A robot tool hangs on this part, whose bending tells the controller the force and moment in all six directions. The datum is its seat and centre.

- Fixed side: bore Ø53, seat outside radius 20 mm, six M3 threads at radius 23.25 mm every 60° from 30°, and a Ø3 dowel at 60° on that radius.
- Tool side: a Ø21.8 boss level with the seat, with a Ø5.96 centre pilot, four M3 threads at radius 6.5 mm from 45°, and Ø3 dowels at x 7.5 and x −7.
- Below the part, 0.5 mm is free between boss and seat.
- Bought foil gauges, 8.6 × 5 mm, each with one bending and one shear bridge. Six bridges are read.
- A circuit board stands above on three M3 studs at radius 23.25 mm: 105°, 225°, 345°.
- Worst load: 10 N·m of tilt with 100 N along the axis. It must spring back fully.
- 3,000 a year.

Six unknowns need six bridges, and each gauge holds two, so three spokes at 120° are enough. They join a hub of 11 mm radius to a ring that starts at 20 mm. The 9 mm between just takes a gauge.

Each spoke is 6 mm wide and 4 mm thick. With 10 N·m of tilt the worst one carries 10,000/(1.5 × 15.5) = 430 N, which bends it at 430 × 4.5/16 = 121 MPa. The axial 100 N adds about 9. 7075-T6 yields near 500 MPa, so the part springs back, and the strain is large enough to read well.

The round blank is turned, then the windows are milled with 2.6 mm corner radii, which relieve the spoke roots. Hub, spokes and ring are one piece, because a joint between them would slip and shift the zero.

The Ø52.96 rim and Ø6 centre hole locate it. The dowel holes are 3.02 mm and unevenly placed, so it fits one way.

The part in OpenSCAD (millimetres):

```openscad
// Flexure.

$fn = 96;

CLOSE = 0.02;
SLIP = 0.04;
CLEARANCE = 3.4;

HUB_PILOT = 6;
HUB_CIRCLE = 13;
FLEXURE = 4;
FLEXURE_R = 26.5;
SPOKE = 6;
SPOKE_FROM = 11;
SPOKE_TO = 20;
FLEXURE_CIRCLE = 46.5;
SPOKE_ANGLES = [0, 120, 240];
RING_SCREW_ANGLES = [30:60:330];
TOOL_POST_ANGLES = [105, 225, 345];
GAUGE_R = (SPOKE_FROM + SPOKE_TO) / 2;
SENSOR_PIN = 3;
HUB_PINS = [[7.5, 0], [-7, 0]];
RIM_PIN_ANGLE = 60;

eps = 0.01;

// Even angles that straddle the x axis.
function spaced(count) = [for (k = [0:count - 1]) 360 * (k + 0.5) / count];

module around(r, angles) {
    for (a = angles)
        rotate(a) translate([r, 0]) children();
}

module hole(d) {
    translate([0, 0, -eps]) cylinder(d = d, h = FLEXURE + 2 * eps);
}

module flexure_windows() {
    offset(r = 2.6) offset(delta = -2.6)
        difference() {
            circle(SPOKE_TO, $fn = 192);
            circle(SPOKE_FROM, $fn = 192);
            around(GAUGE_R, SPOKE_ANGLES)
                square([SPOKE_TO, SPOKE], center = true);
        }
}

module flexure_profile() {
    bore = HUB_PILOT / 2;
    rim = FLEXURE_R - SLIP / 2;
    polygon([
        [bore + 0.3, 0],
        [rim - 0.5, 0],
        [rim, 0.5],
        [rim, FLEXURE - 0.3],
        [rim - 0.3, FLEXURE],
        [bore, FLEXURE],
        [bore, 0.3]
    ]);
}

// Hub and ring, joined by three gauged spokes.
module flexure() {
    difference() {
        rotate_extrude($fn = 192) flexure_profile();
        translate([0, 0, -eps])
            linear_extrude(FLEXURE + 2 * eps) flexure_windows();
        around(HUB_CIRCLE / 2, spaced(4)) hole(CLEARANCE);
        around(FLEXURE_CIRCLE / 2, RING_SCREW_ANGLES) hole(CLEARANCE);
        around(FLEXURE_CIRCLE / 2, TOOL_POST_ANGLES) hole(3);
        for (p = HUB_PINS)
            translate(p) hole(SENSOR_PIN + CLOSE);
        around(FLEXURE_CIRCLE / 2, [RIM_PIN_ANGLE]) hole(SENSOR_PIN + CLOSE);
    }
}

flexure();
```
